- Carries a live 24 V slip ring on an earthed steel clutch body, and keeps the two apart.
- Heights count from the body's rear face.
- Body: 88.5 mm diameter, from 0 to 21 mm. At 21 mm lies the underside of a steel tooth ring, 95 mm across, with a 0.5 mm fillet in the corner.
- Slip ring: 92 mm bore, from 5 to 14.5 mm, pressed on from the rear; it needs a stop.
- Closing collar: 92 mm bore, from 0 to 5 mm, bonded on.
- A live tag, 4 mm wide, passes inward at 0° and reaches up to 8.8 mm inside the slip ring.
- Gear oil, warm coil nearby, 2,500 r/min. Nothing here may stand out as far as the 96 mm brush track.
- Yearly need: 1,500.

I turn this from phenolic laminate tube, an insulator stiff enough to back a press fit in warm oil. The bore is 88.7 mm, which leaves 0.1 mm a side for adhesive.

One sleeve has two seats. The slip ring's is 92.1 mm, for 0.1 mm of interference, with a wall of 1.7 mm. The collar's is 91.8 mm, so that the slip ring passes over it freely, and a 0.5 mm taper leads from one to the other.

Above 14.5 mm a flange goes out to 95 mm. It stops the slip ring and puts 6.5 mm of insulation between it and the steel tooth ring. A 0.8 mm chamfer at the top of the bore clears the steel ring's fillet. The notch for the tag is 8 mm wide and 10 mm high, 2 mm clear on each side.

The model, in FreeCAD:

```python
"""Insulating ring."""

import FreeCAD as App
import Part
from FreeCAD import Vector

OUTSIDE_D = 95
LEAD_IN = 0.5
GLUE_PLAY = 0.2  # on the diameter of a bonded seat
FIXED_TIPS_Z = 26
FIXED_H = 5
SKIRT_D = 88.5
BODY_D = SKIRT_D  # the tooth ring's skirt carries on the body's diameter, so that both make one seat for this ring
SLIP_W = 9.5
SLIP_Z = 5
SLIP_BORE = 92
SLIP_SEAT, COLLAR_SEAT = SLIP_BORE + 0.1, SLIP_BORE - GLUE_PLAY
INSULATOR_H, SLEEVE_L = FIXED_TIPS_Z - FIXED_H, SLIP_Z + SLIP_W
INSULATOR_BORE = BODY_D + GLUE_PLAY
INSULATOR_EDGE = 0.8  # chamfer at the top of the bore, which clears the fillet under the tooth ring
NOTCH_W, NOTCH_H = 8, 10  # in the sleeve, for the live tag


notch = Part.makeBox(OUTSIDE_D, NOTCH_W, NOTCH_H, Vector(0, -NOTCH_W / 2, 0))

profile = Part.makePolygon([
    Vector(INSULATOR_BORE / 2, 0, 0),
    Vector(COLLAR_SEAT / 2, 0, 0),
    Vector(COLLAR_SEAT / 2, 0, SLIP_Z),
    Vector(SLIP_SEAT / 2, 0, SLIP_Z + LEAD_IN),
    Vector(SLIP_SEAT / 2, 0, SLEEVE_L),
    Vector(OUTSIDE_D / 2, 0, SLEEVE_L),
    Vector(OUTSIDE_D / 2, 0, INSULATOR_H),
    Vector(INSULATOR_BORE / 2 + INSULATOR_EDGE, 0, INSULATOR_H),
    Vector(INSULATOR_BORE / 2, 0, INSULATOR_H - INSULATOR_EDGE),
    Vector(INSULATOR_BORE / 2, 0, 0),
])
insulator = Part.Face(profile).revolve(Vector(0, 0, 0), Vector(0, 0, 1), 360).cut(notch)

result = insulator
Part.show(result)
```
